Design the spiral side wall of a centrifugal fan housing. It gathers the air that leaves the wheel and leads it to one outlet.

The wheel is 305 mm in diameter and turns anticlockwise, seen from above, at 3,450 rpm. It must move 1,070 m³/h. Flat plates, 4 mm thick, close the housing below and above, 110 mm apart; you may have slots cut in them wherever you like, but nothing may stick out beyond them.

Measure from the fan's axis. The room ends 258 mm to the front, 268 mm to the right and 326 mm to the back. The outlet faces left. A guard, 140 mm wide inside, starts 138 mm left of the axis and is centred 195 mm behind it.

The wall ties the two plates together: when the fan is lifted, about 310 N hangs from it. Air at 5 to 40 °C, with traces of oil. Quantity: 400 a year.

Air joins the stream all round the wheel, so the passage must widen steadily toward the outlet. From a tongue about 23 mm off the wheel, the gap grows to 33 mm at the left, 57 at the front, 81 at the right and 105 at the back: 24 mm more each quarter turn. The inside radii grow in the same steps, from 168 to 240 mm.

The outlet is 139.5 mm wide and 110 mm high, so the required flow leaves at 0.297 / 0.0153 = 19 m/s. The wall ends 5 mm short of the guard.

It is one strip of 2.5 mm mild steel S235, laser-cut and then rolled, as the arcs are far too large for a press brake's tools.

Four tabs on each long edge, 8 mm wide, key the wall into both plates and so line the plates up with each other. They sit where the wall is flat, so that a straight slot fits. They are 3 mm long, 1 mm less than the plates' thickness.

The tabs only locate the wall and cannot hold a pull. It is welded to both plates along its outside, and these welds carry the 310 N: even 20 mm of weld with a 2 mm throat would bear only 310 / 40 = 8 N/mm².

CAD program (build123d, mm):

```python
"""Scroll wall."""

from build123d import *

WALL = 2.5
SCROLL_H = 110
SCROLL_PATH = [(-118, -133), (-63, -188), (212, -188), (212, 236), (-260, 236), (-260, -133)]
SCROLL_RADII = (168, 192, 216, 240)
TAB_AT = [(212, 12), (-12, 236), (-260, -60), (12, -188)]
TAB_W = 8
TAB_H = 3
QUARTERS = [Rot(0, 0, 90 * k) for k in range(4)]
SCROLL_TABS = [Pos(*at) * turn for at, turn in zip(TAB_AT, QUARTERS)]


def beside(points, distance):
    """The line that runs parallel to these points, on their left."""
    points = [Vector(point) for point in points]
    lefts = [(b - a).normalized().rotate(Axis.Z, 90) for a, b in zip(points, points[1:])]
    return [point + (a + b) * (distance / (1 + a.dot(b))) for point, a, b in zip(points, [lefts[0], *lefts], [*lefts, lefts[-1]])]


def folded(points, thickness, radii=None):
    """The section of a bent sheet: one face runs through the points, and the metal lies on its left."""
    near, far = [Vector(point) for point in points], beside(points, thickness)
    with BuildSketch() as section:
        Polygon(*near, *far[::-1], align=None)
        for k, radius in enumerate(radii or [thickness] * (len(points) - 2), 1):
            turns_left = (near[k] - near[k - 1]).cross(near[k + 1] - near[k]).Z > 0
            inner, outer = (far[k], near[k]) if turns_left else (near[k], far[k])
            fillet(section.vertices().sort_by_distance(inner)[0], radius)
            fillet(section.vertices().sort_by_distance(outer)[0], radius + thickness)
    return section.sketch


with BuildPart() as wall:
    extrude(folded(SCROLL_PATH, WALL, SCROLL_RADII), amount=SCROLL_H)
    with Locations(*SCROLL_TABS), Locations((-WALL / 2, 0, SCROLL_H / 2)):
        Box(WALL, TAB_W, SCROLL_H + 2 * TAB_H)

result = wall.part
```
